Smoke from a laser cutter's scrap box is drawn through a window into the exhaust duct, and light offcuts fly along with it. This guard covers the window and must hold back pieces wider than 24 mm, which could reach the fan.

The window is 220 mm wide and 130 mm high, with 10 mm corners, in the flat steel side of a duct whose bore is 156 x 156 mm. The guard lies on the scrap box's side of that wall. Measured from the window's centre, the box leaves 140 mm to each side, 78 mm below and 81 mm above. The closed scrap drawer ends 13.5 mm in front of the duct.

It shouldn't throttle the air more than the duct's own bore does. Soot, sticky vapour and hot crumbs reach it. There are two windows in a machine, both into the same duct, and we build 200 machines a year.

Two demands pull against each other: openings of 24 mm at most, and as much free area as the duct, 156² = 24,300 mm². Slots with thin bars give the area, but they limit a piece in one direction only: a thin offcut up to 130 mm wide would slip through a slot of 24 x 130 mm when it turns on edge. Round holes of 24 mm limit it in every direction.

The guard is a flat plate of 236 x 150 x 2 mm, laser cut from DC01. It has 38 round holes of 24 mm, in five staggered rows of 8, 7, 8, 7 and 8, with 28 mm between the centres of neighbouring holes. That leaves 38 × 452 = 17,200 mm² open in each guard and 34,400 mm² in the two, more than the duct that they share.

Together the holes are 220 mm wide and 121 mm high, so all of them lie within the window. With 5 mm between holes instead of 4 mm, a row of eight would be 227 mm long, more than the window's width.

Round the window the plate overlaps the duct by 8 mm at the sides and 10 mm above and below, which gives room for its welds. It is painted with the frame. At 2 mm thick it stays well clear of the drawer.

CAD program (FreeCAD, mm):

```python
"""Fume guard."""

import FreeCAD as App
import Part
from FreeCAD import Vector

SHEET = 2
FUME_GUARD, GUARD_ROWS, GUARD_HOLE, GUARD_BAR = (236, 150, 5), (8, 7, 8, 7, 8), 24, 4  # keeps offcuts out of the fan


def rounded_plate(length, width, radius):
    """Plate with rounded corners, centred on (0, 0), standing on z = 0."""
    box = Part.makeBox(length, width, SHEET, Vector(-length / 2, -width / 2, 0))
    corners = [e for e in box.Edges if abs(e.CenterOfMass.z - SHEET / 2) < 1e-6]
    return box.makeFillet(radius, corners)


pitch = GUARD_HOLE + GUARD_BAR
row_pitch = pitch * 3 ** 0.5 / 2  # staggered, so that all neighbouring holes are one pitch apart
holes = [
    Part.makeCylinder(GUARD_HOLE / 2, SHEET, Vector((i - (count - 1) / 2) * pitch, (k - (len(GUARD_ROWS) - 1) / 2) * row_pitch, 0))
    for k, count in enumerate(GUARD_ROWS)
    for i in range(count)
]
guard = rounded_plate(*FUME_GUARD).cut(holes)

result = guard
Part.show(result)
```
